Design the panel that closes the rear of a power-supply cage and carries its backplane. Coordinates: y from the cage's middle, z from the floor's underside, x = -225 at the rear edge.

- It fits inside a cover with inner faces at y ±41.2 and z 76.7, and on a floor at z 1.2. The cover's flanges, 0.8 thick, lie on the floor outside y ±32.
- Holes for M3 countersunk screws, 3 long, at x = -220: top y -32 and 24; both sides z 11.5 and 66.5; floor y ±14
- Four press-in standoffs, 4.2 mm shank, at (y, z) = (1.5, 7), (26.5, 7), (-18, 71), (26.5, 71); the backplane stands 22 mm forward of the rear face
- A snap bushing for a 25 mm hole in 1 mm sheet at (14, 30.5)
- Pushing in a module loads the backplane rearward with up to 90 N
- 5.3 l/s of cooling air passes through
- 20,000 a year

The bushing fixes the sheet at 1.0 mm. I use galvanised steel from a progressive die.

All four edges turn forward into flanges 9 mm deep, well short of the backplane. They stop short of the corners, so no two bends meet. The lower one is a sill 62 mm wide that sits on the floor between the cover's flanges and passes about half the push on the backplane straight into it; the rest goes through the two upper standoffs and the top of the panel into the cover. Eight collars, 1 mm high, give the 3 mm screws about 2 mm of thread where the bare sheet would give 1 mm.

The rest is a grille of 5 mm square holes at 6.5 mm pitch, with webs of 1.5 mm. I leave out every hole whose centre lies within 5 mm of the edge of the bushing or standoff holes, which keeps solid metal where the loads enter. Eighty holes remain, about 19.8 cm², so 5.3 l/s passes at 2.7 m/s.

The part in CadQuery (millimetres):

```python
"""Rear panel."""

import math

import cadquery as cq

THIN = 0.8
SHEET = 1.0
PLATE = 1.2
M3 = 3
STANDOFF_D = 4.2
COLLAR_H = 1
CAGE_L, CAGE_W, CAGE_TOP = 225, 84, 77.5
RETURN_W = 10  # flanges that the floor is screwed to
SIDE_VENT_Z = 39
REAR_FLANGE, REAR_SCREW_X, REAR_SCREW_Y, REAR_SCREW_Z = 9, -220, (-32, 24), (11.5, 66.5)
SILL_SCREW_Y, REAR_GRILLE = (-14, 14), (6.5, 6.5, 11, 10)
BUSH_D = 25
BUSH_AT = (14, 30.5)
BACK_HOLES = [(1.5, 7), (26.5, 7), (-18, 71), (26.5, 71)]
GRILLE_HOLE = 5


def on(point, normal):
    """A place on a face, with z along its normal."""
    return cq.Plane(origin=point, xDir=(1, 0, 0), normal=normal)


REAR_COLLARS = [on((REAR_SCREW_X, y, CAGE_TOP - THIN - SHEET), (0, 0, -1)) for y in REAR_SCREW_Y]
REAR_COLLARS += [
    on((REAR_SCREW_X, s * (CAGE_W / 2 - THIN - SHEET), z), (0, -s, 0)) for s in (-1, 1) for z in REAR_SCREW_Z
]
REAR_COLLARS += [on((REAR_SCREW_X, y, PLATE + SHEET), (0, 0, 1)) for y in SILL_SCREW_Y]


def block(xs, half_width, zs, bends, radius):
    """A block centred on y = 0, with the edges at its bends rounded."""
    return (
        cq.Workplane("XY", origin=(xs[0], 0, zs[0]))
        .box(xs[1] - xs[0], 2 * half_width, zs[1] - zs[0], centered=(False, True, False))
        .edges(bends)
        .fillet(radius)
    )


def collars(body, places, t, height):
    for place in places:
        body = body.union(cq.Workplane(place).circle((M3 + t) / 2).extrude(height))
        body = body.cut(cq.Workplane(place).workplane(offset=-t).circle(M3 / 2).extrude(height + t))
    return body


# outer faces of the sheet
back, side, top = -CAGE_L, CAGE_W / 2 - THIN, CAGE_TOP - THIN
tip, sill = -CAGE_L + REAR_FLANGE, PLATE
low, shoulder, neck = sill + 3.5 * SHEET, top - 3.5 * SHEET, side - 3.5 * SHEET
sill_half = CAGE_W / 2 - RETURN_W - 1
inner_r, outer_r = SHEET, 2 * SHEET

lands = [(BUSH_AT, BUSH_D / 2 + GRILLE_HOLE), *[(hole, STANDOFF_D / 2 + GRILLE_HOLE) for hole in BACK_HOLES]]
dy, dz, ny, nz = REAR_GRILLE
vents = [
    (dy * (i - (ny - 1) / 2), SIDE_VENT_Z + dz * (j - (nz - 1) / 2))
    for i in range(ny)
    for j in range(nz)
]
vents = [vent for vent in vents if all(math.dist(vent, centre) > radius for centre, radius in lands)]

sides = block((back, tip), side, (low, shoulder), "|Z and <X", outer_r).cut(
    block((back + SHEET, tip), side - SHEET, (low, shoulder), "|Z and <X", inner_r)
)
head = block((back, tip), neck, (low, top), "|Y and <X and >Z", outer_r).cut(
    block((back + SHEET, tip), neck, (low, top - SHEET), "|Y and <X and >Z", inner_r)
)
# the sill takes the lower standoffs' share of the modules' push into the floor
foot = block((back, tip), sill_half, (sill, shoulder), "|Y and <X and <Z", outer_r).cut(
    block((back + SHEET, tip), sill_half, (sill + SHEET, shoulder), "|Y and <X and <Z", inner_r)
)
panel = sides.union(head).union(foot)

rear = cq.Workplane("YZ", origin=(back, 0, 0))
panel = (
    panel.cut(rear.pushPoints(BACK_HOLES).circle(STANDOFF_D / 2).extrude(SHEET))
    .cut(rear.pushPoints([BUSH_AT]).circle(BUSH_D / 2).extrude(SHEET))
    .cut(rear.pushPoints(vents).rect(GRILLE_HOLE, GRILLE_HOLE).extrude(SHEET).edges("|X").fillet(0.5))
)
panel = collars(panel, REAR_COLLARS, SHEET, COLLAR_H)

result = panel
```
